The hand screw of a router's small vise needs an anchor at the right end of the base. The screw is M6, on the base's centreline and 7.5 mm above its top, and pushes the jaw with about 400 N. The base is 60 mm wide and has one row of holes across it, 10 mm from its end: M5 threads 12.5 mm either side of the centreline, and 5.5 mm through holes at 23.5 mm, above M5 threads in the table.

The jaw's space begins 10 mm to the left of the row, and the knob's hub comes within 11.5 mm on the right. The screw is turned daily and must not wear its thread out. Annual quantity is 400.

A thread cut in plastic would wear under a screw that is turned daily, so the block holds a standard steel M6 nut. The nut drops into a slot 10.2 × 5.4 mm and 13.3 mm deep, which brings its thread to 7.5 mm above the base; the flats stop it turning. The screw itself passes in a 6.6 mm hole.

The block is 15 mm PVC plate, 20 × 60 mm, filling the space from the jaw to the base's end and leaving 1.5 mm to the knob. Behind the nut about 7 mm of wall takes the push.

The force also tips the block: 400 N × 7.5 mm over a 10 mm lever is 300 N, or 75 N on each of four M5 screws. Two go into the base and two on into the table, so the vise is held down where it is loaded. Slot, counterbores and outline are routed from above; the screw's hole is drilled in a jig.

The model, in build123d:

```python
"""Vise end block. The vise screw runs in its trapped nut."""

from build123d import *

PLATE = 15
CLEARANCE = {3: 3.4, 4: 4.5, 5: 5.5, 6: 6.6}
COUNTERBORE = {3: (6.5, 3.2), 4: (8, 4.5), 5: (9.5, 5.5)}  # diameter, depth
NUT_TRAP = (10.2, 5.4, 13.3, 3)  # for an M6 nut: across flats, thickness, depth, and a relief in each corner


def square(a, b, x=0, y=0):
    """The four corners of a rectangle of half sizes a and b about (x, y)."""
    return [(x + i * a, y + j * b) for i in (-1, 1) for j in (-1, 1)]


def upright_pair(b, x=0, y=0):
    return [(x, y - b), (x, y + b)]


VISE_W = 60
VISE_R = 1
END_L, END_ROW, END_BOLT_ROW = 20, 12.5, 23.5
END_COUNTERBORE = (9, 5.5)
FRAMES = {"+X": ((0, 1, 0), (1, 0, 0)), "-X": ((0, -1, 0), (-1, 0, 0)), "+Y": ((-1, 0, 0), (0, 1, 0)),
          "-Y": ((1, 0, 0), (0, -1, 0)), "+Z": ((1, 0, 0), (0, 0, 1)), "-Z": ((1, 0, 0), (0, 0, -1))}
DOWN = (Align.CENTER, Align.CENTER, Align.MAX)


def on(x, y, z, way="+Z"):
    """A place whose own z points the given way; lying down, its own y stays upright."""
    return Location(Plane((x, y, z), *FRAMES[way]))


def top(points, thickness=PLATE):
    return [on(x, y, thickness) for x, y in points]


def drill(mouths, d, depth=PLATE):
    with Locations(*mouths):
        Cylinder(d / 2, depth, align=DOWN, mode=Mode.SUBTRACT)


def counterbore(mouths, size, recess=None):
    drill(mouths, CLEARANCE[size])
    drill(mouths, *(recess or COUNTERBORE[size]))


def trap_reliefs(trap):
    """Centres of the corner reliefs, which just pass through the corners of a nut trap."""
    across, thick, _, relief = trap
    return square(across / 2 - relief / 3, thick / 2 - relief / 3)


def nut_trap(mouth, trap):
    across, thick, depth, relief = trap
    with Locations(mouth):
        Box(across, thick, depth, align=DOWN, mode=Mode.SUBTRACT)
    drill([mouth * Pos(x, y) for x, y in trap_reliefs(trap)], relief, depth)


def corners(sketch, *points):
    return [sketch.vertices().sort_by_distance((x, y, 0))[0] for x, y in points]


def panel(x0, x1, y0, y1, low_r=0, high_r=0):
    """A rectangle with its two lower and its two upper corners rounded."""
    with BuildSketch() as sketch:
        Polygon((x0, y0), (x1, y0), (x1, y1), (x0, y1), align=None)
        for y, r in ((y0, low_r), (y1, high_r)):
            if r:
                fillet(corners(sketch, (x0, y), (x1, y)), r)
    return sketch.sketch


with BuildPart() as block:
    extrude(panel(-END_L / 2, END_L / 2, -VISE_W / 2, VISE_W / 2, VISE_R, VISE_R), PLATE)
    counterbore(top(upright_pair(END_ROW) + upright_pair(END_BOLT_ROW)), 5, END_COUNTERBORE)
    nut_trap(on(0, 0, PLATE) * Rot(0, 0, 90), NUT_TRAP)
    drill([on(END_L / 2, 0, PLATE / 2, "+X")], CLEARANCE[6], END_L)

result = block.part
```
